A snow blower's wheels are driven by a rubber-rimmed wheel pressed against a spinning disc. Two of these parts, one on each side, carry the rubber.

- Rubber ring: web 6.6 mm thick between radii 43 and 52.5 mm; outside that a rim 12 mm wide, running at 60 mm radius.
- Hub: 24 mm spigot with a shoulder of 22 mm radius. Three M5 threads lie on a 17 mm radius.
- The ring passes on 5 N m and is pressed inwards with 235 N at one point. It must neither slip nor tilt.
- The worn ring must be replaceable.
- Dry, closed housing down to -20 °C.
- Both sides should use the same part; 40,000 a year.

The web is 6.6 mm thick, yet both plates should sit directly on the hub. Flat plates would need a spacer between them, so I dish each one by 3 mm. Back to back, their middles touch and their outer lands stand 6 mm apart, which squeezes the rubber by 0.6 mm when the screws are tightened. That grip carries the 5 N m, about 100 N at the web.

The land runs out to 52 mm radius, just inside the ring's thick rim, so the rim can bear on the plates' edges under the 235 N push. The 24.2 mm bore centres on the spigot, and three 5.5 mm holes take the screws. Undoing them frees the ring.

The plate is pressed from 2 mm DC01, a soft drawing steel that takes the dish easily, then tumbled and zinc plated. As the plate is symmetrical about its axis, turning it over makes the other side.

CAD program (CadQuery, mm):

```python
"""Friction plate."""

from math import atan2, cos, radians, sin, tan
import cadquery as cq

M5 = 5.5
SHEET = 2
DISH_R = 4


def polar(r, angle):
    return r * cos(radians(angle)), r * sin(radians(angle))


def dished(path, t, r):
    """A round pressing from the middle line of its section."""
    (x0, z0), (x1, z1), (x2, z2), (x3, z3) = path
    slope = atan2(z2 - z1, x2 - x1)
    outer = r + t
    middle = r + t / 2
    setback = middle * tan(slope / 2)
    s, c = sin(slope), cos(slope)

    # centres of the two bends
    ax, az = x1 - setback, z1 + middle
    bx, bz = x2 + setback, z2 - middle

    return (
        cq.Workplane("XZ")
        # underside
        .moveTo(x0, z0 - t / 2)
        .lineTo(ax, z1 - t / 2)
        .tangentArcPoint((ax + outer * s, az - outer * c), relative=False)
        .lineTo(bx - r * s, bz + r * c)
        .tangentArcPoint((bx, z2 - t / 2), relative=False)
        .lineTo(x3, z3 - t / 2)
        # upper side
        .lineTo(x3, z3 + t / 2)
        .lineTo(bx, z2 + t / 2)
        .tangentArcPoint((bx - outer * s, bz + outer * c), relative=False)
        .lineTo(ax + r * s, az - r * c)
        .tangentArcPoint((ax, z1 + t / 2), relative=False)
        .lineTo(x0, z0 + t / 2)
        .close()
        .revolve(360, (0, 0, 0), (0, 1, 0))
    )


FRICTION_SCREWS = [polar(17, 120 * k + 30) for k in range(3)]
FRICTION_LINE = [(12.1, SHEET / 2), (33, SHEET / 2), (41, 4), (52, 4)]

screw_holes = (
    cq.Workplane("XY")
    .pushPoints(FRICTION_SCREWS)
    .circle(M5 / 2)
    .extrude(2 * SHEET, both=True)
)

plate = dished(FRICTION_LINE, SHEET, DISH_R).cut(screw_holes)

result = plate
```
